The lower front cover of a legged robot needs a support behind it, so that a knock doesn't push it on to the motors.

Seen from the front, with x across and z up from the point midway between the hips, the support stands on two M4 posts at x ±45, z 5. Their ends are 70 mm ahead of the main frame. The cover is screwed to it with three M3 screws, at x ±81.5, z −18 and at x 0, z 3. Their heads are reached from outside, and there is no room for nuts behind.

Two round motor caps, 62 across at the tip and centred at x ±105, z 0, end 2 mm behind the plane of the post ends. Nothing may reach back into that gap. Each of the three points must stand a push of 100 N. We make 50 robots a year.

With caps 2 mm behind and no room for nuts, a flat bar with its own threads is the simplest support. It is laser-cut from 3 mm sheet, and the three M3 threads are tapped in a jig. That gives six turns of thread.

The bar follows the points: straight across at z 5 over both posts, then from x ±62 down to the outer screws. It is 16 mm wide with round ends.

The worst push is at an outer screw, 36.5 mm outside the post. The moment is 100 × 36.5 = 3,650 N mm. Beside the 4.5 mm post hole the section modulus is 11.5 × 3²/6 = 17.3 mm³, which gives 212 MPa. 5052-H32 sheet yields at about 190 MPa, so I use 7075-T6 at about 500 MPa. I estimate that the arm bends and twists back by about 1.2 mm, and the posts tilt besides, so the 2 mm gap is still to be tested.

The part in build123d (millimetres):

```python
"""Face bar, drawn flat: x across and y up from the point midway between the hips, z forward from the post ends."""

import math
from build123d import *

FACE_SCREWS = ((-81.5, -18), (0, 3), (81.5, -18))
CLEAR = {2.5: 2.9, 3: 3.4, 4: 4.5, 5: 5.5}
FACE_BAR_T = 3
FACE_BAR_W = 16
FACE_BAR_KNEE = (62, 5)
FACE_POST = (45, 5)
DOWN = (Align.CENTER, Align.CENTER, Align.MAX)


def both(points):
    return [*points, *[(-x, z) for x, z in reversed(points)]]


def polar(r, angle, centre=(0, 0)):
    return (centre[0] + r * math.cos(math.radians(angle)), centre[1] + r * math.sin(math.radians(angle)))


def level(z, up=1):
    """The plane at z, whose axes are x and y if it faces up, x and -y if it faces down."""
    return Plane((0, 0, z), x_dir=(1, 0, 0), z_dir=(0, 0, up))


def on(face, points):
    """Places on a face, from points given by the two coordinates that change across it."""
    normal = max(range(3), key=lambda k: abs(tuple(face.z_dir)[k]))
    return [Location(face.shift_origin((*p[:normal], tuple(face.origin)[normal], *p[normal:]))) for p in points]


def drill(face, points, d, depth):
    with Locations(*on(face, points)):
        Cylinder(d / 2, depth, align=DOWN, mode=Mode.SUBTRACT)


def tangents(a, ra, b, rb):
    """The four points at which a belt round two circles leaves them."""
    heading = math.degrees(math.atan2(b[1] - a[1], b[0] - a[0]))
    spread = math.degrees(math.acos((ra - rb) / math.dist(a, b)))
    return [polar(ra, heading - spread, a), polar(rb, heading - spread, b), polar(rb, heading + spread, b), polar(ra, heading + spread, a)]


def lobe(a, ra, b, rb):
    with BuildSketch() as shape:
        Polygon(*tangents(a, ra, b, rb), align=None)
        for centre, r in ((a, ra), (b, rb)):
            with Locations(centre):
                Circle(r)
    return shape.sketch


FACE_POSTS = both([FACE_POST])

with BuildPart() as bar:
    with BuildSketch():
        path = [FACE_SCREWS[0], (-FACE_BAR_KNEE[0], FACE_BAR_KNEE[1]), FACE_BAR_KNEE, FACE_SCREWS[2]]
        for a, b in zip(path, path[1:]):
            add(lobe(a, FACE_BAR_W / 2, b, FACE_BAR_W / 2))
    extrude(amount=FACE_BAR_T)
    drill(level(FACE_BAR_T), FACE_SCREWS, 3, FACE_BAR_T)
    drill(level(FACE_BAR_T), FACE_POSTS, CLEAR[4], FACE_BAR_T)

result = bar.part
```
